Welded behind the closed base of a steel cooking drum, this part couples it to its drive so that a cook can free it by hand: push in 6 mm, turn a quarter, pull out. The drive spindle's nose is 23.7 mm in diameter with a coned tip, and carries a cross pin 8 mm thick and 40 long, centred 17 behind the base in the running position. A sprung plunger in the nose presses the base outward with 115 N. A disc on the spindle stands 32 behind the base. The drive gives up to 9 N m; the drum's mouth, 300 in front of the base, rests on rollers that alone must set its position. Food, water and burnt oil get in, and the drum reaches 280 °C. Plan for 600 a year.

Push, turn and pull call for a bayonet. It is turned from an S235 slug, which welds to the drum, and then milled.

The body is 58 mm in diameter and 25 mm long, so it stays 1 mm from the disc when pushed in. The pin enters by a 47 × 9 slot into a recess of 48 mm diameter and 16 mm depth, where it can turn. Across the slot lies a groove 8.3 mm wide and 5 mm deep; the plunger pulls it onto the pin. A push of 6 mm frees it with 1 mm to spare.

At 9 N m each end of the pin presses with 9 / 0.032 = 281 N along 8 mm of groove wall, where the round pin will bed in a little.

The 24 mm bore has a land of only 7.5 mm. With 0.3 mm of play the drum can rock by about 12 mm at its mouth, so the hub hardly fights the rollers. A cone at the bore's mouth leads the nose in. The groove runs out through the wall, so the recess drains and takes a brush.

The part in CadQuery (millimetres):

```python
"""Drum hub. The groove runs out through the wall, so that the hub drains and takes a brush."""

import cadquery as cq

HUB_D, HUB_L, HUB_BORE, HUB_CONE = 58, 25, 24, 1.5
HUB_RECESS_D, HUB_RECESS_L = 48, 16
ENTRY, CATCH_W, CATCH_DEEP = (47, 9), 8.3, 5  # the slot that the pin enters by, and the groove across it


def half_section(corners):
    """Half the section of a round piece, from corners (radius, z)."""
    return cq.Workplane("XZ").polyline(corners).close()


DRUM_HUB = [(HUB_D / 2 - 1, -HUB_L), (HUB_D / 2, 1 - HUB_L), (HUB_D / 2, 0)]
HUB_MOUTH = [(HUB_BORE / 2 + HUB_CONE, -HUB_L), (HUB_BORE / 2, HUB_CONE - HUB_L)]
HUB_RECESS = [(HUB_RECESS_D / 2, 0), (HUB_RECESS_D / 2, -HUB_RECESS_L), (HUB_BORE / 2, -HUB_RECESS_L)]

entry = cq.Workplane("XY").slot2D(*ENTRY, angle=90).extrude(-HUB_L)
catch = cq.Workplane("XY").rect(HUB_D + 2, CATCH_W).extrude(-(HUB_RECESS_L + CATCH_DEEP))

hub = (
    half_section([*DRUM_HUB, *HUB_RECESS, *HUB_MOUTH[::-1]])
    .revolve(360, (0, 0, 0), (0, 1, 0))
    .cut(entry)
    .cut(catch)
)

result = hub
```
